Between the last mass filter and the detector of a mass spectrometer we need an earthed screen that lets the ions through. The detector's space has no pump of its own and must be pumped past the screen. Measure from the ion axis and the screen's front face. The chamber floor is 39 mm below the axis, the ceiling 47 mm above, the side walls 43.9 mm left and 58 mm right. Two M4 threads in the floor lie 35 mm either side of the axis, 10 mm behind the face.

The filter's four rods end 4 mm in front; they reach 13.7 mm from the axis, leave a free circle of 8.4 mm between them and carry 1.4 kV at radio frequency. The detector begins 20 mm behind. It works in high vacuum, carries no load, and 400 are needed a year.

A screen without load can be thin: 1 mm stainless sheet, laser-cut, folded once and passivated, clean enough for high vacuum. The fold makes a 17 mm foot with two 4.5 mm holes, so the screws both hold and earth it.

The plate is 100 mm wide and 79 mm high. It clears the side walls by 1 mm and can be lowered in from above. A 4.5 mm hole on the axis passes the ions, and the plate round it covers most of the 8.4 mm circle between the rods.

Pumping needs more area than that hole. Two slots, 16 x 30 mm and 10 x 16 mm, add 560 mm², and the 7 mm left under the ceiling adds about 700 mm². Both slots start more than 25 mm from the axis, well outside the rods' 13.7 mm, so no rod end looks straight through them at the detector.

CAD program (CadQuery, mm):

```python
"""Baffle. An earthed plate that screens the detector from the rods; the detector is pumped through its slots."""

import math
import cadquery as cq

CLEARANCE = {2.2: 2.6, 2.5: 2.9, 3: 3.4, 4: 4.5, 5: 5.5, 6: 6.6}

ION_Z = 315
SOURCE_X = 292
GUIDE_R = 100
GUIDE_ANGLE = 20
ANALYSER_X = SOURCE_X - 2 * GUIDE_R * (1 - math.cos(math.radians(GUIDE_ANGLE)))
MANIFOLD_X = (219, 355)
MANIFOLD_WALL = 17
BED = 276
ROOM = (MANIFOLD_X[0] + MANIFOLD_WALL, MANIFOLD_X[1] - MANIFOLD_WALL)
MOUNT_PITCH = 70
MOUNT_BASE = BED - ION_Z


def aperture_plate(gap, top):
    t, flange = 1, 17
    u0, u1 = ROOM[0] + gap - ANALYSER_X, ROOM[1] - gap - ANALYSER_X
    bend = ((u0 + u1) / 2, t, MOUNT_BASE + t)
    sheet = (
        cq.Workplane("YZ", origin=(u0, 0, 0))
        .polyline([
            (0, top),
            (0, MOUNT_BASE),
            (flange, MOUNT_BASE),
            (flange, MOUNT_BASE + t),
            (t, MOUNT_BASE + t),
            (t, top),
        ])
        .close()
        .extrude(u1 - u0)
        .edges("|X and <Y and <Z").fillet(2 * t)
        .edges(cq.selectors.NearestToPointSelector(bend)).fillet(t)
    )
    aperture = cq.Workplane("XZ").circle(4.5 / 2).extrude(-t)
    mounts = (
        cq.Workplane("XY", origin=(0, 0, MOUNT_BASE))
        .pushPoints([(-MOUNT_PITCH / 2, 10), (MOUNT_PITCH / 2, 10)])
        .circle(CLEARANCE[4] / 2)
        .extrude(t)
    )
    return sheet.cut(aperture).cut(mounts)


result = (
    aperture_plate(1, 40)
    .cut(cq.Workplane("XZ").center(40, 20).slot2D(30, 16, 90).extrude(-1))
    .cut(cq.Workplane("XZ").center(-32, 28).slot2D(16, 10, 90).extrude(-1))
)
```
